Sheet for the stator of a 24 V three-phase motor with a four-pole rotor, 3,480 rpm. Positions are from the motor's axis, angles from the middle of one tooth.

- 72 sheets make a stack 36 mm long; 108,000 sheets a year.
- Housing bore 38 mm, bonded. A 2 mm pin on the 19 mm radius, at 60°, sits half in the sheet.
- Rotor magnet 17.2 mm across, with about 0.62 T in the gap.
- Six coils, one on each tooth: 42 turns of 0.56 mm wire, laid by a needle that needs a 1.5 mm lane. Each slot is lined with 0.25 mm paper.
- End insulators locate by two 1.2 mm pegs at 16.8 mm radius, at 0° and 180°.

At 3,480 rpm a four-pole rotor takes the field through 116 cycles a second, slow enough for ordinary 0.5 mm M400-50A sheet. With 108,000 a year a compound die pays. It cuts the bore and the rim in one stroke, and their concentricity keeps the air gap even.

The bore is 18 mm, for a gap of 0.4. Each tooth gathers the flux of 9.4 mm of bore into a 4 mm neck: 0.62 × 9.4 / 4 = 1.46 T, still below saturation. The slot mouths are 2 mm wide and let the needle through.

The slots have flat floors beside the teeth, so the yoke is 3.8 mm deep behind each tooth. The 1.3 mm peg holes and the notch for the pin lie there. At the middle of a slot the yoke thins to 2.1 mm, given up for copper. The rim is 37.96, which leaves a gap for the bond.

CAD program (CadQuery, mm):

```python
"""Stator lamination."""

import math
import cadquery as cq

GLUE_GAP = 0.04
SLOTS = 6
STATOR_D = 38
STATOR_BORE = 18
LAMINATION_T = 0.5
STATOR_KEY_D = 2
STATOR_KEY_ANGLE = 60
TOOTH_W, SHOE_R, YOKE_R, SLOT_FLOOR_R, SLOT_MOUTH, SLOT_CORNER_R = 4, 9.8, 15.2, 16.9, 2, 0.3
LINER_T = 0.25
PEG_R = 16.8
PEG_HOLE_D = 1.3


def polar(radius, angle):
    return radius * math.cos(math.radians(angle)), radius * math.sin(math.radians(angle))


def stator_rim():
    return (
        cq.Workplane("XY")
        .circle((STATOR_D - GLUE_GAP) / 2)
        .extrude(LAMINATION_T)
        .moveTo(*polar(STATOR_D / 2, STATOR_KEY_ANGLE))
        .circle((STATOR_KEY_D + GLUE_GAP) / 2)
        .cutBlind(LAMINATION_T)
    )


def hexagon(flat_r):
    """A hexagonal plate with its flats square to the teeth."""
    corner_r = flat_r / math.cos(math.pi / SLOTS)
    corners = [polar(corner_r, (2 * i + 1) * 180 / SLOTS) for i in range(SLOTS)]
    return cq.Workplane("XY").polyline(corners).close().extrude(LAMINATION_T)


def punched_slots():
    """The six winding slots."""
    floor = cq.Workplane("XY").circle(SLOT_FLOOR_R).extrude(LAMINATION_T)
    teeth = (
        cq.Workplane("XY")
        .polarArray(YOKE_R, 0, 360, SLOTS)
        .rect(YOKE_R, TOOTH_W)
        .extrude(LAMINATION_T)
    )
    slots = hexagon(YOKE_R).intersect(floor).cut(hexagon(SHOE_R)).cut(teeth)
    return slots.edges("|Z").fillet(SLOT_CORNER_R)


def slot_mouths():
    return (
        cq.Workplane("XY")
        .polarArray(SHOE_R + LINER_T, 180 / SLOTS, 360, SLOTS)
        .rect(YOKE_R - SHOE_R, SLOT_MOUTH)
        .extrude(LAMINATION_T)
    )


def stator_room():
    """What is punched out of a lamination: bore, slots and their mouths."""
    bore = cq.Workplane("XY").circle(STATOR_BORE / 2).extrude(LAMINATION_T)
    return bore.union(slot_mouths()).union(punched_slots())


pegs = (
    cq.Workplane("XY")
    .pushPoints([(PEG_R, 0), (-PEG_R, 0)])
    .circle(PEG_HOLE_D / 2)
    .extrude(LAMINATION_T)
)

result = stator_rim().cut(stator_room()).cut(pegs)
```
